- The inboard end rib of an aileron, which shapes its two thin skins and anchors the hinge pin.
- Datum: the hinge axis. The skins' inside is a round nose of 13.6 mm radius about that axis, running into two flat flanks that close at 7.5° each toward the rear.
- The skins meet at the front in a glued seam.
- The pin is a 3 mm carbon rod, 990 mm long. It is fixed in this rib only, so that the aileron can grow in the sun.
- Pin load along its axis: 0.4 N at 4 g.
- There must be room for glue all round.
- We need 60 a year; left and right should use the same piece.

Glue has to hold on every edge here, and the pin needs a firm seat, so I take 3 mm birch plywood rather than foam. It is a flat outline, laser-cut, and symmetric about the hinge plane; turned over, it serves the other wing.

The outline follows the flanks 0.19 mm inside the skins. Round the nose it stands back further, by up to 0.3 mm, because the glue that squeezes out behind the seam needs somewhere to go.

The flanks would run to a point about 104 mm behind the hinge. A knife edge of plywood has no strength, so the rib stops at 96 mm, where it is still 2 mm thick. The pin's hole is 3.1 mm, which leaves a thin film of glue round the rod; its load of 0.4 N asks no more.

CAD program (build123d, mm):

```python
"""Aileron rib A."""

import math
from build123d import *

SEAM = 0.09  # half the glue line between two shells
BOND = 0.12  # glue line between a skin and its frame or rib
THIN_PLY = 3
SKIN = 0.3  # on a liner or a core
CHORD = 420
OUTER_WING = ((0, 0, CHORD), (655, -38, 347), (1130, -227, 132))
AILERON = dict(hinge=-313, heights=(4.5, 1.9), chords=(107, 46), wedge=7.5, length=OUTER_WING[-1][0], lugs=(121.5, 561.5, 981.5), horn=567)
HINGE_PIN = 3
END_GAP = 3
LUG_SLOT, FREE_SLOT = 8, 12  # the lug at the horn holds the surface along its hinge; at the others it is free to grow in the sun


def sin(angle):
    return math.sin(math.radians(angle))


def cos(angle):
    return math.cos(math.radians(angle))


def flat(thickness):
    """The underside of a flat piece that lies about z = 0."""
    return Plane.XY.offset(-thickness / 2)


def surface_size(surface, y):
    """Nose radius and chord of a control surface."""
    root, tip = surface["chords"]
    chord = root + (tip - root) * y / surface["length"]
    return chord * sin(surface["wedge"]), chord


def surface_span(surface):
    return END_GAP, surface["length"] - END_GAP


def holding_lug(surface):
    return surface["horn"] - (LUG_SLOT + THIN_PLY) / 2


def lug_slot(surface, y):
    return LUG_SLOT if y == holding_lug(surface) else FREE_SLOT


def surface_ribs(surface):
    """The middle of each rib: at the root, beside each lug, at the tip, and on the other side of the lug that holds the surface along its hinge."""
    (root, tip), (*inner, last) = surface_span(surface), surface["lugs"]
    beside = lambda y, side: y + side * (lug_slot(surface, y) + THIN_PLY) / 2
    return [root + THIN_PLY / 2, *(beside(y, 1) for y in inner), beside(last, -1), tip - THIN_PLY / 2, beside(holding_lug(surface), -1)]


def pin_length(surface):
    """The hinge pin is bonded in the root rib alone; it slides in the others, and ends just past the last lug."""
    return round(surface["lugs"][-1] + FREE_SLOT - END_GAP, -1)


k = 0
surface = AILERON
k = k

wedge, y = surface["wedge"], surface_ribs(surface)[k]
radius = surface_size(surface, y)[0] - SKIN - BOND + SEAM / 4
shoulder, tail = (-radius * sin(wedge), radius * cos(wedge)), ((cos(wedge) - radius) / sin(wedge), 1)
with BuildPart() as rib:
    with BuildSketch(flat(THIN_PLY)):
        with BuildLine():
            ThreePointArc((shoulder[0], -shoulder[1]), (radius - 2 * SEAM, 0), shoulder)  # room for the glue behind the skins' seam
            Polyline(shoulder, tail, (tail[0], -tail[1]), (shoulder[0], -shoulder[1]))
        make_face()
        if y < pin_length(surface):
            Circle(HINGE_PIN / 2 + 0.05, mode=Mode.SUBTRACT)
    extrude(amount=THIN_PLY)

result = rib.part
```
